This part turns line vacuum into a small movement that a capacitance circuit can read.

Take its port-side face as datum. On that face an O-ring bears between 15 and 18 mm diameter, and a brass ledge supports everything outside 19 mm. The surrounding bore is 21.4 mm. The other face is fused in a furnace to a thick alumina disc by a glass ring, open over the middle 14 mm. There a printed electrode must face a fixed one, 6.5 mm across and 0.02 mm away.

The range is 0 to -101.3 kPa. Proof pressure is 200 kPa, and a fault can bring 10 bar, at which the electrodes must not touch. Air with oil mist wets it, at -40 to 100 °C. A clamp presses the edge with 800 N. We need 20,000 a year.

The mating disc is alumina and the joint is fired, so I use alumina here too; the two then expand alike. It is punched from tape, fired, and lapped on both faces, because a 0.02 mm gap needs flat ones. The electrode is printed and fired on.

Thickness follows from the 10 bar fault. At 0.45 mm over a 14 mm opening, the edge stress is 0.75 × 1.0 × (7/0.45)² = 181 MPa, about half of what alumina bears in bending. Full vacuum moves the middle about 0.0014 mm. Ten bar moves it about 0.014 mm the other way, so the gap stays open.

The disc is 20.6 mm across. That gives it a 0.8 mm wide seat on the ledge, at 16 MPa under the clamp, and 0.4 mm of room to the bore. It has no holes or steps, which would only raise the stress.

The model, in CadQuery:

```python
"""Diaphragm. A flat disc, printed on its upper face."""

import cadquery as cq

DIAPHRAGM_D = 20.6
DIAPHRAGM_T = 0.45

result = cq.Workplane("XY").circle(DIAPHRAGM_D / 2).extrude(DIAPHRAGM_T)
```
